A servo motor's rotor and output end share one shaft, 1,000 a year, which carries 26 N m at peak and 630 N across the middle of its output end while turning. Measured from the mounting face, positive rearward, a customer's hub takes a 19 k6 end from -40 to 0 mm with a 6 x 6 x 30 mm key set back 5 mm and an M6 centre thread; then come a shrunk sleeve of 19.9 mm bore to 13 mm, a bearing of 20 mm bore to 27 mm, a steel core of 28.08 mm bore with an inward tab 4.9 mm wide whose tip is 12.85 mm from the axis, from 34.6 to 114.6 mm, and a bearing of 17 mm bore from 120 to 132 mm. Aluminium balance rings, 26 mm in bore and 3 mm wide, press against both ends of the core's seat and must stay tight at 110 °C, and an encoder hub of 10 mm bore starts at 141 mm with an M4 centre screw.

Bending is highest beside the front bearing. With 40 mm of lever to its middle, the relief there, 19.5 mm in diameter, sees about 33 MPa, and peak torque adds 18 MPa of shear. Plain C45 bar has ample strength, so it is turned, keyseated and ground between centres without hardening.

Diameters rise from both ends to the 28 mm core seat: 19, 19.93, 20.01, 25.8 and 26.09 mm from the front, and 9.98, 14, 17.01, 21.5 and 26.09 mm from the rear. Each pressed part thus slides freely to its own land. The 25.8 mm collar stops the front bearing and the 21.5 mm step the rear one.

The ring lands are up to 0.09 mm oversize, because hot aluminium gives back about 0.03 mm. The core seat is 80.4 mm long, and its ends stop the rings. A 5 mm keyseat takes the core's tab. Reliefs 1.5 mm wide let the grinding wheel run out at the shoulders.

CAD program (build123d, mm):

```python
"""Shaft."""

from math import radians, tan
from build123d import *

LEAD_IN, EDGE = 0.5, 0.3
FRONT_BEARING = (20, 47, 14, 28.6)            # 6204-2RZ C3 with non-contact FKM seals and polyurea grease for 150 C: bore, outside, width, inner ring
FRONT_BEARING_Z = 13
FRONT_SHOULDER_Z = FRONT_BEARING_Z + FRONT_BEARING[2]
REAR_BEARING = (17, 40, 12, 24.4)             # 6203-2RZ C3 with non-contact FKM seals and polyurea grease for 150 C
REAR_BEARING_Z = 120
STACK_Z, STACK_L = 35, 80                     # a stack that measures long loses a sheet
CORE_SEAT_D, CORE_SEAT_L = 28, STACK_L + 0.4  # its shoulders set the rings, with room for the longest stack and row of magnets
CORE_Z = STACK_Z + STACK_L - CORE_SEAT_L
RING_BORE = 26
RING_T = 3
END_D, END_L, END_THREAD, END_DRILL = 19, 40, 16, 21
END_GRIP = 0.01
KEY_W, KEY_L, KEY_BACK, KEYWAY_DEPTH = 6, 30, 5, 3.5
KEY_Z = KEY_BACK + KEY_L / 2 - END_L
KEY_GRIP = 0.02                               # keyway P9
SLEEVE_BORE = 19.9
BEARING_GRIP, SLEEVE_GRIP, RING_GRIP = 0.01, 0.03, 0.09       # k5; the aluminium rings stay tight on a hot rotor
COLLAR_D, ABUT_D, NECK_D = 25.8, 21.5, 14
STUB_D, STUB_Z, STUB_L, STUB_THREAD, STUB_DRILL = 9.98, 141, 11.5, 10, 14
SPLINE_W, SPLINE_FLOOR = 5, 12.5              # keyseat for the laminations' tabs
UNDERCUT_W, UNDERCUT = 1.5, 0.25              # grinding reliefs


def outline(points, plane=Plane.XZ):
    """A closed section; on Plane.XZ its points are (radius, z)."""
    with BuildSketch(plane) as section:
        with BuildLine():
            Polyline(*points, close=True)
        make_face()
    return section.sketch


def band(inner, outer, z0, z1):
    return outline([(inner / 2, z0), (outer / 2, z0), (outer / 2, z1), (inner / 2, z1)])


def tapped(d, core, thread, drill):
    """Half section of a blind tapped hole that runs from z = 0 down, with the drill's point."""
    return [(0, 0), (d / 2, 0), (d / 2, -thread), (core / 2, -thread), (core / 2, -drill), (0, -drill - core / 2 * tan(radians(20)))]


SHAFT_LANDS = {
    "end": (END_D + END_GRIP, -END_L, LEAD_IN),
    "sleeve seat": (SLEEVE_BORE + SLEEVE_GRIP, LEAD_IN, FRONT_BEARING_Z + EDGE),
    "front seat": (FRONT_BEARING[0] + BEARING_GRIP, FRONT_BEARING_Z + EDGE, FRONT_SHOULDER_Z),
    "collar": (COLLAR_D, FRONT_SHOULDER_Z, CORE_Z - RING_T - EDGE),
    "front ring seat": (RING_BORE + RING_GRIP, CORE_Z - RING_T, CORE_Z),
    "core seat": (CORE_SEAT_D, CORE_Z, CORE_Z + CORE_SEAT_L),
    "rear ring seat": (RING_BORE + RING_GRIP, CORE_Z + CORE_SEAT_L, CORE_Z + CORE_SEAT_L + RING_T + LEAD_IN),
    "abutment": (ABUT_D, CORE_Z + CORE_SEAT_L + RING_T + LEAD_IN, REAR_BEARING_Z),
    "rear seat": (REAR_BEARING[0] + BEARING_GRIP, REAR_BEARING_Z, REAR_BEARING_Z + REAR_BEARING[2] + LEAD_IN),
    "neck": (NECK_D, REAR_BEARING_Z + REAR_BEARING[2] + LEAD_IN, STUB_Z),
    "stub": (STUB_D, STUB_Z, STUB_Z + STUB_L),
}
SHAFT_GROOVES = [
    (END_D - 2 * UNDERCUT, LEAD_IN - UNDERCUT_W, LEAD_IN),
    (FRONT_BEARING[0] - 2 * UNDERCUT, FRONT_SHOULDER_Z - UNDERCUT_W, FRONT_SHOULDER_Z),
    (REAR_BEARING[0] - 2 * UNDERCUT, REAR_BEARING_Z, REAR_BEARING_Z + UNDERCUT_W),
    (round(STUB_D) - 2 * UNDERCUT, STUB_Z, STUB_Z + UNDERCUT_W),
]
SHAFT_LEAD_INS = {"end": (1, 0), "sleeve seat": (EDGE, 0), "core seat": (0, EDGE), "rear ring seat": (0, LEAD_IN), "rear seat": (0, LEAD_IN), "stub": (0, LEAD_IN)}   # front, rear


def shaft_profile(stock=None):
    """(radius, z) along the shaft; stock is what a land keeps for grinding."""
    points = []
    for name, (d, z0, z1) in SHAFT_LANDS.items():
        r, (front, rear) = d / 2 + (stock or {}).get(name, 0), SHAFT_LEAD_INS.get(name, (0, 0))
        points += [(d / 2 - front, z0), (r, z0 + front + r - d / 2)] if front else [(r, z0)]
        points += [(r, z1 - rear - r + d / 2), (d / 2 - rear, z1)] if rear else [(r, z1)]
    return points


tail = STUB_Z + STUB_L
with BuildPart() as shaft:
    revolve(outline([(0, -END_L), *shaft_profile(), (0, tail)]), Axis.Z)
    for d, z0, z1 in SHAFT_GROOVES:
        revolve(band(d, d + 1.5, z0, z1), Axis.Z, mode=Mode.SUBTRACT)
    revolve(outline([(r, -END_L - z) for r, z in tapped(6, 5, END_THREAD, END_DRILL)]), Axis.Z, mode=Mode.SUBTRACT)
    revolve(outline([(0, -END_L), (4, -END_L), (0, 4 / tan(radians(30)) - END_L)]), Axis.Z, mode=Mode.SUBTRACT)
    revolve(outline([(r, tail + z) for r, z in tapped(4, 3.3, STUB_THREAD, STUB_DRILL)]), Axis.Z, mode=Mode.SUBTRACT)
    revolve(outline([(0, tail), (2.5, tail), (0, tail - 2.5 / tan(radians(30)))]), Axis.Z, mode=Mode.SUBTRACT)
    with BuildSketch(Plane.ZX.offset(END_D / 2 - KEYWAY_DEPTH)):
        with Locations((KEY_Z, 0)):
            SlotCenterToCenter(KEY_L - KEY_W, KEY_W - KEY_GRIP)
    extrude(amount=KEY_W, mode=Mode.SUBTRACT)
    with BuildSketch(Plane.ZX.offset(SPLINE_FLOOR)):
        with Locations(((STACK_Z + REAR_BEARING_Z) / 2, 0)):
            SlotCenterToCenter(REAR_BEARING_Z - STACK_Z, SPLINE_W)
    extrude(amount=SPLINE_W, mode=Mode.SUBTRACT)

result = shaft.part
```
